This is the lower half of a lockable ball joint that carries a patient's arm unit. Heights are from its underside, which sits on a bridge with a central 16 mm bore 3.5 mm deep and four M6 screws at ±12 mm both ways, reaching 9 mm up; a gas spring's M6 stud, 9 mm long, enters from below 32 mm to one side, square to the lever screw. Inside, a 51.9 mm piston with its shoulder at 16.3 mm and top at 36 mm rests on a disc spring of 50 mm diameter, 1.8 mm high as fitted, and on a wedge 22 mm long and 14 mm wide that lies between 4.5 and 14 mm, which an M8 lever screw pushes sideways at 10 mm height, against its thick end 15 mm from the axis. A ring of 84 mm outside diameter with an M60 × 1.5 thread, seated at 20.5 mm, closes it against 5 kN; 200 a year.

Everything but the wedge's track is round and on one axis, so I turn the cup from 6061 bar, then mill the track and tap the holes.

A 15.9 mm spigot centres it on the bridge. The 52 mm bore guides the piston and ends at 14.5 mm, where the disc spring sits. The track is cut below that floor to 4.5 mm, 14.2 mm wide, and runs past the wedge's thin end so that the wedge can travel. The M6 holes clear the track sideways and stop short of the bore's floor.

The body is 84 mm across to match the ring, up to a shoulder at 20.5 mm. Above a relief groove, the M60 thread runs to the top. The thinnest wall that the ring pulls on, at that groove, is 2.8 mm: 5,000 N over π × 54.8 × 2.8 mm² is 10 MPa. Lower down, only 1.5 mm is left over the tips of the M6 holes, and 0.5 mm over the M8 thread at the edge of the bore's floor. The M8 thread for the lever runs radially through the thick lower wall.

The part in build123d (millimetres):

```python
"""Swivel cup."""

import functools
import math
from build123d import *

PITCH = {2: 0.4, 2.5: 0.45, 3: 0.5, 4: 0.7, 5: 0.8, 6: 1, 8: 1.25}
CORE = {3: 2.5, 4: 3.3, 5: 4.2, 6: 5, 8: 6.8}
LEAD_IN = 0.5
GAS_Y = 32
CUP_SCREWS = [(x, y) for x in (-12, 12) for y in (-12, 12)]
CUP_THREAD = 10.5
CUP_PILOT = 16
CUP_PILOT_H = 3
SWIVEL_D = 84
CUP_H = 20.5
SWIVEL_THREAD = 60
CUP_TOP = 36
PISTON_BORE = 52
CUP_FLOOR = 14.5
WEDGE_X = (-7, 15)
WEDGE_W = 14
WEDGE_Z = 4.5
WEDGE_SCREW_Z = 10
UP = (Align.CENTER, Align.CENTER, Align.MIN)


def tan(degrees):
    return math.tan(math.radians(degrees))


def outline(points, plane=Plane.XY):
    """A closed outline; a third number rounds that corner."""
    with BuildSketch() as sketch:
        with BuildLine():
            Polyline(*[p[:2] for p in points], close=True)
        make_face()
        for x, y, radius in (p for p in points if len(p) > 2):
            fillet(sketch.vertices().sort_by_distance((x, y, 0))[0], radius)
    face = sketch.face()
    return plane * (face if face.normal_at().Z > 0 else -face)


def turned(points):
    """Half section of a round piece, as diameter and height."""
    return outline([(d / 2, *rest) for d, *rest in points], Plane.XZ)


def slab(x0, x1, y0, y1, radius, z=0):
    return outline([(x0, y0, radius), (x1, y0, radius), (x1, y1, radius), (x0, y1, radius)], Plane.XY.offset(z))


def drilled_depth(d, thread):
    return thread + 1.6 * PITCH[d]


@functools.cache
def tapped(d, thread):
    """The room of a blind tapped hole under z = 0."""
    deep = drilled_depth(d, thread)
    with BuildPart() as hole:
        revolve(turned([(0, 0), (d, 0), (d, -thread), (CORE[d], -thread), (CORE[d], -deep), (0, -deep - CORE[d] / 2 * tan(20))]), Axis.Z)
    return hole.part


CUP_OUTSIDE = [(CUP_PILOT - 1.1, -CUP_PILOT_H), (CUP_PILOT - 0.1, LEAD_IN - CUP_PILOT_H), (CUP_PILOT - 0.1, 0), (SWIVEL_D - 1, 0), (SWIVEL_D, 0.5), (SWIVEL_D, CUP_H - 0.8), (SWIVEL_D - 1.6, CUP_H),
               (SWIVEL_THREAD - 2.4, CUP_H), (SWIVEL_THREAD - 2.4, CUP_H + 3), (SWIVEL_THREAD, CUP_H + 3), (SWIVEL_THREAD, CUP_TOP - 1.2), (SWIVEL_THREAD - 2.4, CUP_TOP)]
CUP_INSIDE = [(PISTON_BORE + 1, CUP_TOP), (PISTON_BORE, CUP_TOP - LEAD_IN), (PISTON_BORE, CUP_FLOOR), (0, CUP_FLOOR)]


def wedge_track():
    return slab(WEDGE_X[0] - 8, PISTON_BORE / 2 - 1, -WEDGE_W / 2 - 0.1, WEDGE_W / 2 + 0.1, 4.5, WEDGE_Z)


with BuildPart() as cup:
    revolve(turned([(0, -CUP_PILOT_H)] + CUP_OUTSIDE + CUP_INSIDE), Axis.Z)
    extrude(wedge_track(), CUP_FLOOR, mode=Mode.SUBTRACT)
    with Locations(Location((0, 0, WEDGE_SCREW_Z), (0, 90, 0))):
        Cylinder(4, SWIVEL_D, align=UP, mode=Mode.SUBTRACT)  # M8 for the lever
    with Locations(*[Location((x, y, 0), (180, 0, 0)) for x, y in CUP_SCREWS + [(0, GAS_Y)]]):
        add(tapped(6, CUP_THREAD), mode=Mode.SUBTRACT)

result = cup.part
```
